A worm's carrier slides on the flat face of a cast aluminium frame, and we want to press it toward its wheel by fine steps, from behind the frame. Zero is that sliding face. The frame has an M5 x 0.8 thread through it, 6 mm thick on one axis and 12 mm on the other. The aluminium carrier has a conical seat of 60 degrees, 4.2 mm wide at the face, with its centre 0.4 mm further from the wheel than the thread's. A 1.5 mm hole continues behind the seat. Behind the thinner wall there are 4.9 mm free. On the other axis a key reaches the part only through a 6 mm hole. The teeth push the carrier back with up to 230 N. Indoors; 800 a year for two axes.

A screw with a cone turns axial travel into a small sideways one. With the seat's 60 degrees and a 0.8 mm pitch, one turn moves the carrier 0.8 x tan 30 = 0.46 mm, so a tenth of a turn is 0.05 mm. The cone bears on the wheel's side of the offset seat and holds against the 230 N.

I turn it from 303 stainless, harder than the aluminium seat. It is 10 mm long. The cone ends in a 1.2 mm tip and stands 1.9 mm into the carrier in the middle setting. The rear end is then 2.1 mm behind the thin wall, inside the 4.9 mm, and about 4.6 mm of full thread bears in that wall.

It has no head, so one part suits both walls. A 2.5 mm hexagon socket, 3 mm deep, takes a key through the 6 mm hole; its pilot is drilled 1 mm deeper for the broach's chips.

The model, in CadQuery:

```python
"""Mesh adjuster. A set screw with a slim cone; z = 0 is the carrier's seat."""

from math import cos, radians, tan
import cadquery as cq

ADJUSTER = 5
ADJUSTER_L = 10
ADJUSTER_SOCKET = (2.5, 3)
CONE_ANGLE = 60
CONE_TIP = 1.2
CONE_IN = 1.9
CONE_SLOPE = tan(radians(CONE_ANGLE / 2))
SOCKET_PILOT = (ADJUSTER_SOCKET[0], ADJUSTER_SOCKET[1] + 1)   # the drilled hole leaves room for the broach's chips


def bore(diameter, depth, mouth):
    """A hole from z = 0 upward, with a 90 degree mouth of that diameter and a drill's tip at its end."""
    return (
        cq.Workplane("YZ")
        .polyline([
            (0, 0),
            (mouth / 2, 0),
            (diameter / 2, (mouth - diameter) / 2),
            (diameter / 2, depth),
            (0, depth + diameter / 2 / tan(radians(70))),
        ])
        .close()
        .revolve(360, (0, 0), (0, 1))
    )


flats, deep = ADJUSTER_SOCKET
end = CONE_IN - ADJUSTER_L

adjuster = (
    cq.Workplane("XZ")
    .polyline([
        (0, end),
        (ADJUSTER / 2 - 0.5, end),
        (ADJUSTER / 2, end + 0.5),
        (ADJUSTER / 2, CONE_IN - (ADJUSTER - CONE_TIP) / 2 / CONE_SLOPE),
        (CONE_TIP / 2, CONE_IN),
        (0, CONE_IN),
    ])
    .close()
    .revolve(360, (0, 0), (0, 1))
)
socket = (
    cq.Workplane("XY", origin=(0, 0, end))
    .polygon(6, flats / cos(radians(30)))
    .extrude(deep)
)
adjuster = adjuster.cut(socket).cut(bore(*SOCKET_PILOT, flats + 0.5).translate((0, 0, end)))

result = adjuster
```
